We need the side member of a sauna's lift-on roof, 600 a year, the same piece left and right.

Measure down from the cabin's top and inward from the wall's middle plane. The wall is 44 mm thick and its boards end 25 mm down. Its 20 mm core stands 10 mm higher than the boards. Four ribs, 20 mm thick, span the roof from 6 to 53 mm down. They end 35 mm inward, and lie 100 and 539 mm either side of mid-length. A 6 mm dust cover lies on them, flush with the top, with its edge 34 mm inward. Ceiling boards are nailed under the ribs.

There is 1099 mm between the front post and the rear cap. On the right-hand wall a cable plug that needs 14 mm must come up through the core line, 498 mm forward of mid-length.

The roof weighs some 15 kg. It is lowered from above by two people and has to keep the walls from spreading. Steam below, dry room above.

Lowered blind by two people, the roof has to find its own place. The rail is therefore a moulded cedar section that sits over the wall like a cap. A groove 20.8 mm wide and 11 mm deep drops over the core, while the boards carry the weight. It leaves 14 mm of wood above. An inner leg 20 mm thick hangs 1 mm clear of the wall's inner face, and the outer edge overhangs the wall by 4 mm to hide the joint.

The legs let the roof lie 1 mm to one side, but the groove has only 0.4 mm of play a side. With square lips it could miss by 0.6 mm and come down on top of the core. Both lips of the groove therefore have a 2 mm chamfer along their whole length, which catches the core up to 2.4 mm off. The boards still carry the weight beside it, and the groove's straight sides still hold the top 8 mm of the core. The rear cap's groove goes over the back wall's core with the same play, so its designer is asked for the same 2 mm chamfer.

At the inner top edge a 6 mm step takes the dust cover with 1 mm to spare.

The ribs are glued into housings 8 mm deep and 20.2 mm wide, routed through the leg's full height, so that each rib's whole end is held. That leaves 12 mm of the leg behind them. The outer two housings run out at the rail's ends, so the end ribs have a cheek on one side only and are clamped flush with the rail's end while the glue sets. I cut the rail to 1098 mm.

The 14 mm plug hole is drilled in every rail. On the left it is spare, which is cheaper than keeping two versions.

The model, in CadQuery:

```python
"""Roof rail. y points out of the cabin from the wall's middle; the groove takes the wall's top."""

import cadquery as cq

HEIGHT = 1900
POST_D = 56
BOARD_T, CORE = 12, 20  # boards on both faces of a frame
WALL = CORE + 2 * BOARD_T
INSIDE = 550  # half the inside width
WALL_X = INSIDE + WALL / 2
SPAN = 2 * INSIDE
MID_Y = POST_D + INSIDE
WALL_TOP = 1875
CEILING = 1835
TRIM_PROUD = 4
FIT, PLAY, LOCATE = 0.2, 0.8, 10  # glued and dry joints; depth of the tongues between panels
LEAD_IN = 2  # chamfer on the groove's lips, so that the roof finds the wall's core
DECK_L = SPAN - 2
FRONT_STILE = 90
FRONT_TONGUE = 44
FRAME_FRONT = POST_D - FRONT_TONGUE
COVER_T, RIB_T, RIBS, RIB_HOUSED = 6, 20, [-539, -100, 100, 539], 8
RIB_LOW = CEILING + BOARD_T
ROOF_IN = INSIDE - 1 - RIB_T
COVER_W = 1076
LEAD_WAY = 12
CABLE_HOLE = 14
KEYPAD_LEAD = FRAME_FRONT + FRONT_STILE + LEAD_WAY / 2

inner, leg, ledge = ROOF_IN - WALL_X, ROOF_IN + RIB_T - WALL_X, COVER_W / 2 + 1 - WALL_X
low, cap, cover = RIB_LOW - HEIGHT, WALL_TOP - HEIGHT, -COVER_T
lip = (CORE + PLAY) / 2

rail = (
    cq.Workplane("YZ")
    .polyline([(inner, low), (leg, low), (leg, cap), (WALL / 2 + TRIM_PROUD, cap), (WALL / 2 + TRIM_PROUD, 0),
               (ledge, 0), (ledge, cover), (inner, cover)])
    .close()
    .extrude(DECK_L / 2, both=True)
)
groove = (
    cq.Workplane("YZ", origin=(0, 0, cap))
    .polyline([(-lip - 2 * LEAD_IN, -LEAD_IN), (-lip, LEAD_IN), (-lip, LOCATE + 1),
               (lip, LOCATE + 1), (lip, LEAD_IN), (lip + 2 * LEAD_IN, -LEAD_IN)])  # the cut starts below the lips
    .close()
    .extrude(DECK_L / 2, both=True)
)
mortises = (
    cq.Workplane("XZ", origin=(0, inner, 0))
    .pushPoints([(x, low / 2) for x in RIBS])
    .rect(RIB_T + FIT, -2 * low)
    .extrude(-RIB_HOUSED)
)
# for the keypad's plug; spare on the left
cable_hole = cq.Workplane("XY").center(MID_Y - KEYPAD_LEAD, 0).circle(CABLE_HOLE / 2).extrude(cap)

result = rail.cut(groove).cut(mortises).cut(cable_hole)
```
